- Job: stands across the front of a drone's battery bay, and holds the battery's socket and two locating pins.
- Datum: floor's top, centre line, face toward the battery. Heights go up from the floor.
- Floor below: M3 screws from underneath, 32 mm each side, 13 mm ahead of the face.
- Frame plate above, underside at 87.6 mm: M4 screws from below, 44 mm each side, 12 mm behind the face.
- Socket on the front: plug 30 × 10 mm at height 30, M3 screws 28 mm each side.
- Locating pins: M4 studs at height 46, 36 mm each side. They need adjusting to a real battery.
- A foam pad, 44 × 12 mm, sits between the pins.
- Room: battery nose 4 mm behind the face, top at 79 mm; upper rails begin 22 mm behind it. Width up to 110 mm.
- Load: 100 N forward on the pins in a 3 g stop.
- Damp, vibration. 300 a year.

The floor screws lie ahead of the face and the frame screws behind it, so the section is a Z: one blank with two bends. A milled block would waste most of its stock. I use 5052-H32, which bends well, 2.28 mm thick with 2.5 mm inside radii. It is laser-cut, bent and anodised.

The part is 104 mm wide, with 21 mm flanges. The rear end of the top flange stops 18.7 mm behind the face, short of the rails. The foot takes clinch nuts in 4.2 mm holes, so its screws go in from below without a spanner above.

The plug's window is 33 × 13 mm, 1.5 mm clear all round. The pins' holes are 4.5 mm for M4, so both can shift before they are tightened.

A slot of 68 × 14 mm at height 65 leaves the weakest section, 38.5 mm wide at height 61. With the web simply held at both ends, 100 N gives 52.5 N × 26.6 mm there, or 42 MPa. That is far below yield.

CAD program (CadQuery, mm):

```python
"""Bulkhead. A Z from the floor up to the frame plate; it carries the battery's socket, locating pins and pad. The origin is on its aft face, toward the battery, at the floor's top."""

import cadquery as cq
from cadquery.selectors import NearestToPointSelector

SEAM = 378  # height of the frame's middle over the ground, from where FLOOR, LOCATOR_Z and PLUG_Z count too
CLEAR = {2.5: 2.9, 3: 3.4, 4: 4.5}  # ISO 273 medium
CLINCH_HOLE = {3: 4.2}
SIDES = (1, -1)
PLATE = 1.9
CORE_GAP = 25
CORE_BOTTOM = SEAM - CORE_GAP / 2 - PLATE
FLOOR = 276  # top of the battery floor
BULKHEAD_H = CORE_BOTTOM - FLOOR
END_STANDOFF = (44, 118)
BULKHEAD_Y, BULKHEAD_W, BULKHEAD_FLANGE, BULKHEAD_SCREW = -130, 104, 21, (32, -143)
BULKHEAD_T, BULKHEAD_R = 2.28, 2.5
BULKHEAD_WINDOW = (68, 14, 65)  # width, height, height of its middle
BULKHEAD_SCREWS = [(s * BULKHEAD_SCREW[0], BULKHEAD_SCREW[1]) for s in SIDES]
LOCATOR_X = 36
LOCATOR_Z = 322
PLUG_W = 30
PLUG_H = 10
PLUG_Z = 306
SOCKET_SCREW_X = 28
PLUG_WINDOW = (PLUG_W + 3, PLUG_H + 3)

t = BULKHEAD_T

# the Z, with BULKHEAD_R inside its bends
bulkhead = (
    cq.Workplane("YZ")
    .polyline([(-BULKHEAD_FLANGE, 0), (0, 0), (0, BULKHEAD_H - t), (BULKHEAD_FLANGE - t, BULKHEAD_H - t), (BULKHEAD_FLANGE - t, BULKHEAD_H),
               (-t, BULKHEAD_H), (-t, t), (-BULKHEAD_FLANGE, t)])
    .close()
    .extrude(BULKHEAD_W / 2, both=True)
    .edges(NearestToPointSelector((0, -t, t)) + NearestToPointSelector((0, 0, BULKHEAD_H - t)))
    .fillet(BULKHEAD_R)
    .edges(NearestToPointSelector((0, 0, 0)) + NearestToPointSelector((0, -t, BULKHEAD_H)))
    .fillet(BULKHEAD_R + t)
)

# openings in the web
plug_window = (
    cq.Workplane("XZ", origin=(0, 0, PLUG_Z - FLOOR))
    .rect(*PLUG_WINDOW)
    .extrude(t)
    .edges("|Y")
    .fillet(2)
)
socket_screws = (
    cq.Workplane("XZ")
    .pushPoints([(s * SOCKET_SCREW_X, PLUG_Z - FLOOR) for s in SIDES])
    .circle(CLEAR[3] / 2)
    .extrude(t)
)
locators = (  # the locators are tightened with a battery on the rails
    cq.Workplane("XZ")
    .pushPoints([(s * LOCATOR_X, LOCATOR_Z - FLOOR) for s in SIDES])
    .circle(CLEAR[4] / 2)
    .extrude(t)
)
window = (
    cq.Workplane("XZ", origin=(0, 0, BULKHEAD_WINDOW[2]))
    .slot2D(*BULKHEAD_WINDOW[:2])
    .extrude(t)
)

# holes in the flanges
floor_screws = (
    cq.Workplane("XY")
    .pushPoints([(x, y - BULKHEAD_Y) for x, y in BULKHEAD_SCREWS])
    .circle(CLINCH_HOLE[3] / 2)
    .extrude(t)
)
standoff_screws = (
    cq.Workplane("XY", origin=(0, 0, BULKHEAD_H))
    .pushPoints([(s * END_STANDOFF[0], -END_STANDOFF[1] - BULKHEAD_Y) for s in SIDES])
    .circle(CLEAR[4] / 2)
    .extrude(-t)
)

result = (
    bulkhead
    .cut(plug_window)
    .cut(socket_screws)
    .cut(locators)
    .cut(window)
    .cut(floor_screws)
    .cut(standoff_screws)
)
```
